Two rollers in a steel cage press on the mast of a jib crane. Bolts from the front pull the cage toward the mast to set it, and must hold it if its side clamps slip. One of these parts at each front corner gives the bolt heads their seat.

Sideways positions count from the cage's centreline, heights from its mid-height.

1. Decks: two, with 116 mm between them. They end 198 mm from the centreline.
2. Cheek: an upright plate 20 mm thick behind the part, its inner face at 188 mm. It is cut to length to suit.
3. Bolts: two M16 per corner, at 178 mm, 32 mm above and below mid-height. They run straight back from the front.
4. Load: 49 kN shared by the four bolts, 12.3 kN each.
5. Room: the rollers come to 24 mm behind the decks' front edges.
6. Volume: 400 a year, both corners together.
7. Surroundings: indoors, dusty, unheated.

The bolts pull on the cage's front corners, so each pair needs a stiff seat tied to the decks and the cheek. A small rectangle of S355 does this, laser-cut from 12 mm plate and welded into the cage.

It is 116 mm high, to fit between the decks, and 83 mm wide. Each bolt is 26 mm from the nearer deck and only 10 mm from the cheek's inner face, so most of its pull goes straight into the cheek. Even if the cheek gave no support, bending would be 12.3 kN × 26 mm over a net section of 65 × 12 mm, about 205 MPa. I allow 0.6 of yield, 213 MPa. The thickness also leaves at least 12 mm to the rollers.

The 18 mm holes give the M16 bolts some play for welding errors. They lie evenly above and below mid-height, so the same piece, turned over, fits either corner.

CAD program (build123d, mm):

```python
"""Cage face, drawn flat: x = 0 is its outer edge, 198 mm from the cage's centreline, and y = 0 is mid-height."""

from build123d import *

HEAD_W = 444
HEAD_T = 12
INNER_W = HEAD_W - 2 * HEAD_T
CAGE_H = 140
CAGE_SHIM_T = 2  # picked from 1 to 3 thick each side, to fit the welded cage to the welded head
CAGE_W = INNER_W - 2 * CAGE_SHIM_T
DECK_W = CAGE_W - 20  # decks and faces leave the cheeks a land for outside fillets
DECK_T = 12
CAGE_GAP = CAGE_H - 2 * DECK_T
FACE_T, WINDOW_W = 12, 230
CAGE_HOLE = 18
TENSION_Y, TENSION_ROWS = 178, (-32, 32)

with BuildPart() as part:
    with BuildSketch():
        Rectangle((DECK_W - WINDOW_W) / 2, CAGE_GAP, align=(Align.MAX, Align.CENTER))
        with Locations([(TENSION_Y - DECK_W / 2, row) for row in TENSION_ROWS]):
            Circle(CAGE_HOLE / 2, mode=Mode.SUBTRACT)
    extrude(amount=FACE_T)

result = part.part
```
